An engine governed at 2280 rpm must turn a generator that needs at least 3600 rpm under load, through an XPZ belt. The generator's pulley has a pitch diameter of 67 mm. Design the engine's pulley, 300 a year.

It sits on a 25.4 mm shaft with a 6.35 mm square key sunk 3.2 mm into the shaft. The shaft's 30 mm shoulder is the datum: the belt's middle runs 9 mm below it, and a clutch sleeve 43 mm in diameter bears on the pulley 18 mm below it. One central bolt clamps shoulder, pulley and clutch together with 30 kN. The belt takes about 10 N m. A guard allows a radius of 70 mm, and damp grass dust gets in.

The speed ratio alone asks for a pitch diameter of 3600 x 67 / 2280 = 106 mm. I take 125 mm, which gives 4250 rpm and leaves room for belt slip and engine droop. The outside is then 129 mm, inside the guard.

The clamp force settles the material. Between the 30 mm shoulder and the chamfered, keyed bore only about 150 mm² bears, so the pressure is near 200 MPa. Aluminium would have little margin there; C45 holds it.

The pulley is turned from bar as a plain disc 18 mm thick, with no separate hub, because shoulder and clutch sit on its two faces. The groove is 9.7 mm wide at the rim and 11 mm deep, at 36 degrees; the SPZ standard asks for 38 at this diameter, so the angle is still to be corrected. The keyway is broached. Six 22 mm holes on a 36 mm radius take out about 0.3 kg and leave 6.5 mm of metal under the groove. Zinc plating protects it.

The part in build123d (millimetres):

```python
"""Crank pulley. Of steel, for the centre bolt clamps it against the crank's shoulder.
Z points up: the clutch bears on the face at Z = 0, the shoulder on the face at Z = 18."""

from math import radians, tan
from build123d import *

CRANK_D = 25.4
CRANK_KEY = (6.35, 6.35, 56)
CRANK_KEY_DEPTH = 3.2
PULLEY_RIM = 18
CRANK_PULLEY_D = 129
PULLEY_HUB_D = 40
PULLEY_HOLES, PULLEY_HOLE_D, PULLEY_HOLE_R = 6, 22, 36
GROOVE_W = 9.7
GROOVE_DEPTH = 11
GROOVE_ANGLE = 36


class Outline(BaseSketchObject):
    """A polygon of corners (u, v), or (u, v, radius) where rounded."""

    def __init__(self, *corners, mode=Mode.ADD):
        face = Face(Wire.make_polygon([Vector(*c[:2]) for c in corners]))
        for u, v, radius in (c for c in corners if len(c) == 3):
            face = face.fillet_2d(radius, [face.vertices().sort_by_distance((u, v, 0))[0]])
        super().__init__(face if face.normal_at().Z > 0 else -face, mode=mode)


def turned(profile):
    """The section (radius, z) of a round piece, to revolve about Z."""
    with BuildSketch(Plane.XZ) as section:
        Outline(*profile)
    return section.sketch


def drill(seats, d, depth):
    with Locations(*seats):
        Hole(d / 2, depth)


def keyway(bore, key, depth_in_shaft):
    """Broaches a keyway toward +X through the piece."""
    Box(bore / 2 + key[1] - depth_in_shaft + 0.3, key[0], 400, align=(Align.MIN, Align.CENTER, Align.CENTER), mode=Mode.SUBTRACT)


def pulley_profile(outside, bore, length):
    """What the length leaves under the rim is a hub."""
    r, middle, rim_low = outside / 2, length - PULLEY_RIM / 2, length - PULLEY_RIM
    root = GROOVE_W / 2 - GROOVE_DEPTH * tan(radians(GROOVE_ANGLE / 2))
    hub = [(PULLEY_HUB_D / 2 - 1, 0), (PULLEY_HUB_D / 2, 1), (PULLEY_HUB_D / 2, rim_low)] if rim_low else []
    return [(bore / 2 + 0.5, 0), *hub, (r - 0.5, rim_low), (r, rim_low + 0.5),
            (r, middle - GROOVE_W / 2), (r - GROOVE_DEPTH, middle - root), (r - GROOVE_DEPTH, middle + root), (r, middle + GROOVE_W / 2),
            (r, length - 0.5), (r - 0.5, length), (bore / 2 + 0.5, length), (bore / 2, length - 0.5), (bore / 2, 0.5)]


CRANK_PULLEY_PROFILE = pulley_profile(CRANK_PULLEY_D, CRANK_D, PULLEY_RIM)
PULLEY_HOLE_SEATS = [Rot(0, 0, 360 * (k + 0.5) / PULLEY_HOLES) * Pos(PULLEY_HOLE_R, 0, PULLEY_RIM) for k in range(PULLEY_HOLES)]

with BuildPart() as pulley:
    revolve(turned(CRANK_PULLEY_PROFILE), Axis.Z)
    keyway(CRANK_D, CRANK_KEY, CRANK_KEY_DEPTH)
    drill(PULLEY_HOLE_SEATS, PULLEY_HOLE_D, PULLEY_RIM)

result = pulley.part
```
